- Holds the upper frame plate and the lower guard ring of a small quadcopter 25 mm apart, face to face.
- Top: an M2 × 8 screw comes down through 3 mm of plate. At two places a 2 mm foot lies on the plate as well.
- Bottom: an M2 × 8 screw comes up through a 3 mm ring.
- A propeller tip passes 3.8 mm from the post's axis; at least 1.5 mm must stay clear.
- At four places a slit plastic sleeve springs onto the outside over the full length.
- Load: a 650 g aircraft landing at 10 g, at worst all on one post: 64 N along it. Knocks from the side as well.
- Quantity: 5,600 a year, fitted by hand, either end up.

At 5,600 a year this should be a plain length of bar with no second diameter, so I turn it from 3.5 mm 6061-T6. That diameter leaves 2.05 mm to the blade tip and 0.75 mm of wall round an M2 thread. The weakest section is the chamfered end face round the thread: π/4 × (3.1² − 2²) = 4.4 mm², so 64 N gives 15 MPa.

Both ends are the same, so the post cannot go in upside down. The screws reach at most 5 mm in. I tap 6.5 mm deep, and drill 1.6 mm to 8 mm so that the tap has room for chips. The two holes leave 9 mm solid in the middle. The rims have a 0.2 mm chamfer, which also lets the sleeves start.

CAD program (CadQuery, mm):

```python
"""Post."""

import cadquery as cq

POST_L = 25
M2 = 2
POST_D, POST_THREAD_L, POST_DRILL_D, POST_DRILL_L, POST_CHAMFER = 3.5, 6.5, 1.6, 8, 0.2

r, c = POST_D / 2, POST_CHAMFER
post = cq.Workplane("XY").circle(r).extrude(POST_L).edges("%CIRCLE").chamfer(c)
for end in ("<Z", ">Z"):
    post = (
        post.faces(end)
        .workplane(origin=(0, 0, 0))
        .cboreHole(POST_DRILL_D, M2, POST_THREAD_L, depth=POST_DRILL_L)
    )

result = post
```
